This propeller drives an underwater vehicle at 2.5 knots, and must also pull it astern.
- The datum is the rear face of the shaft seal; aft is positive. The vehicle's tail ends 2 mm ahead of it, 65 mm across.
- The shaft is 11.96 mm. A cross pin of 4 × 24 mm sits at +4 mm. A nut with a 36 mm face seats on the shaft's shoulder at +61 mm, and must not crush the hub.
- A fixed duct surrounds it, with a 174 mm bore from +30 mm. Thirteen fixed vanes start at +62 mm.
- Rated duty is 1.6 N m at 960 rpm for about 90 N; peak is 2.8 N m and 160 N. It turns right-handed.
- Sea water at up to 6 bar.
- Five a year, and spares should be quick to make.

Twisted blades at five a year suit a printer, and ASA stands sun and sea. It is printed solid, so that 6 bar can't crush it. The blades lie on supports, with the layers running along them.

There are four blades, 171 mm over the tips, which leaves 1.5 mm to the duct. Four and thirteen share no factor, so only one blade passes a vane at a time. The pitch is 170 mm throughout, and the lens-shaped sections work alike ahead and astern. The tips are wide, as a duct allows.

At peak each blade takes 40 N, some 39 mm out from the hub. On a root of about 35 × 7.5 mm that gives 40 × 39 / 150 = 10 MPa.

The hub carries on the tail's taper, from 62 to 38 mm. A slot in its front face takes the pin with 0.3 mm to spare, so the nut's load goes into the shaft and not the plastic.

The part in CadQuery (millimetres):

```python
"""Stern propeller, along x, which points aft; the brief's datum, the rear face of the shaft seal, lies at x = 109."""

from math import atan, degrees, pi
import cadquery as cq

BLADE_EDGE = 1.2
PIN_PLAY = 0.3  # of a hub on its drive pin: the nut seats on the shaft, and doesn't crush the plastic
THROAT_R = 87
STERN_BEARING = (12, 28, 8)
SEAL_X = 87
SEAL_SEAT = (13, 26, 6)
SEAL_HEAD = (12, 22, 16)
SCREW_HUB, SCREW_HUB_R, SCREW_X, SCREW_R, SCREW_PITCH = (SEAL_X + SEAL_SEAT[2] + SEAL_HEAD[2], 170), (31, 19), 150, THROAT_R - 1.5, 170
SCREW_BLADES = [(14, 30, 8), (40, 50, 6), (64, 68, 4.5), (87, 80, 3.2)]
STERN_PIN = (4, 24)
STERN_PIN_X = 113


def blade_sections(rows, x, pitch):
    """Lens sections, alike ahead and astern, set to a constant pitch."""
    sections = []
    for r, chord, thickness in rows:
        end, edge = chord / 2, BLADE_EDGE / 2
        one = (
            cq.Workplane("XY", origin=(x, 0, r))
            .transformed(rotate=(0, 0, 90 + degrees(atan(pitch / (2 * pi * r)))))
            .moveTo(end, -edge)
            .threePointArc((0, -thickness / 2), (-end, -edge))
            .lineTo(-end, edge)
            .threePointArc((0, thickness / 2), (end, edge))
            .close()
        )
        sections.append(one.val())
    return sections


def blades(body, rows, x, pitch, count, tip):
    blade = cq.Workplane(obj=cq.Solid.makeLoft(blade_sections(rows, x, pitch)))
    blade = blade.intersect(cq.Workplane("YZ", origin=(x, 0, 0)).circle(tip).extrude(tip / 2, both=True))
    for k in range(count):
        body = body.union(blade.rotate((0, 0, 0), (1, 0, 0), 360 * k / count))
    return body


def pin_slot(start, x, pin):
    return cq.Workplane("XY", origin=(start, 0, 0)).box(
        x + pin[0] / 2 + PIN_PLAY - start, pin[0] + PIN_PLAY, pin[1] + 1.5, centered=(False, True, True)
    )


hub = (
    cq.Workplane("XY")
    .moveTo(SCREW_HUB[0], 0)
    .lineTo(SCREW_HUB[0], SCREW_HUB_R[0])
    .radiusArc((SCREW_HUB[1], SCREW_HUB_R[1]), -250)
    .lineTo(SCREW_HUB[1], 0)
    .close()
    .revolve(360, (0, 0, 0), (1, 0, 0))
)
bore = (
    cq.Workplane("YZ", origin=(SCREW_HUB[0], 0, 0))
    .circle(STERN_BEARING[0] / 2 + 0.15)
    .extrude(SCREW_HUB[1] - SCREW_HUB[0])
)
propeller = (
    blades(hub, SCREW_BLADES, SCREW_X, SCREW_PITCH, 4, SCREW_R)
    .cut(bore)
    .cut(pin_slot(SCREW_HUB[0], STERN_PIN_X, STERN_PIN))
)

result = propeller
```
